Only this sliding bolt fixes the spindle angle of a dividing head, to within 1 arcminute, each time it drops into one of 24 notches in a hardened wheel. Measured from the spindle axis, it slides radially in an 18 mm bore from 60 to 96 mm; the notches are 7 mm wide at the wheel's 56 mm rim, narrow by 7.5° a side and are straight down to 50 mm, and a cam beside the wheel lifts the tip to 57 mm. An 11 mm spring, 35 mm long when fitted and pressing with 114 N, rests in a closed cap at 109 mm, the cap's rim begins at 102 mm, and a 4 mm dog at 70 mm, reaching to 6.8 mm from the bore's centre, prevents turning; up to 500 N from the driving pawl presses sideways at 54 mm, oil is present, and the yearly need is 1,000.

The angle depends on how closely this piece fits bore and notch. It is turned in tool steel O1, its wedge is milled, and it is hardened to 58 HRC and ground to its own bore with 0.005 mm of play. The bore holds it over 35.5 mm, from 60.5 to 96 mm, and the wheel bears on it 6.5 mm farther in, so it can also tip: at the wedge the play grows to 0.005 × (1 + 2 × 6.5 / 35.5), or 0.0068 mm. At 54 mm radius that is worth 0.0068 / 54, or 0.43 arcminute.

The wedge has the notch's 7.5° flanks and reaches in to 51.5 mm, so it takes up all side play before it could touch the bottom. Its 4.5 mm root fillets end just outside the wheel's rim, and the tip is rounded by 1.5 mm to ride on the cam.

The outer end lies at 96 mm: lifted 5.5 mm, it stops 0.5 mm short of the cap. A hole 11.5 mm wide and 22 mm deep guides the spring. The groove for the dog allows 7 mm of lift. A 0.5 mm flat along the side lets air and oil out of the spring's room.

The model, in build123d:

```python
"""Plunger. Along x, measured from the spindle's axis."""

from math import radians, tan
from build123d import *

PLUNGER_FIT = 0.005
WHEEL_R = 56
NOTCH_WIDTH = 7
FLANK = 7.5
PLUNGER_D, PLUNGER_TIP, BLADE, PLUNGER_END, TIP_RADIUS = 18, 51.5, 9, 96, 1.5
GUIDE_SCREW_X, GROOVE_WIDTH, GROOVE_DEPTH, GROOVE_RUN = 70, 4.1, 2.5, 8
VENT = 0.5  # flat along the plunger that lets air and oil out of the spring's room
SPRING_HOLE = 11.5
PLUNGER_HOLE = 22


def rounded(points):
    """Outline through (x, y) or (x, y, corner radius)."""
    face = Face(Wire.make_polygon([p[:2] for p in points]))
    for x, y, radius in (p for p in points if len(p) == 3):
        face = face.fillet_2d(radius, [face.vertices().sort_by_distance((x, y, 0))[0]])
    return face


def flank(radius):
    """Half the width of a notch, and of the plunger's wedge."""
    return NOTCH_WIDTH / 2 - (WHEEL_R - radius) * tan(radians(FLANK))


GROOVE_X = GUIDE_SCREW_X + 1 - GROOVE_RUN / 2


def wedge_outline():
    root = PLUNGER_TIP + BLADE
    side = [(PLUNGER_END, PLUNGER_D), (root, PLUNGER_D), (root, flank(root), BLADE / 2), (PLUNGER_TIP, flank(PLUNGER_TIP), TIP_RADIUS)]
    return rounded(side + [(x, -y, *radius) for x, y, *radius in reversed(side)])


with BuildPart() as plunger:
    with BuildSketch(Plane.YZ.offset(PLUNGER_TIP)):
        Circle((PLUNGER_D - PLUNGER_FIT) / 2)
    extrude(amount=PLUNGER_END - PLUNGER_TIP)
    extrude(wedge_outline(), PLUNGER_D, both=True, mode=Mode.INTERSECT)
    with BuildSketch(Plane.YZ.offset(PLUNGER_END)):
        Circle(SPRING_HOLE / 2)
    extrude(amount=-PLUNGER_HOLE, mode=Mode.SUBTRACT)
    with BuildSketch(Plane.XY.offset(-PLUNGER_D / 2)):
        with Locations((GROOVE_X, 0)):
            SlotCenterToCenter(GROOVE_RUN, GROOVE_WIDTH)
    extrude(amount=GROOVE_DEPTH, mode=Mode.SUBTRACT)
    split(bisect_by=Plane.XY.offset(VENT - PLUNGER_D / 2))

result = plunger.part
```
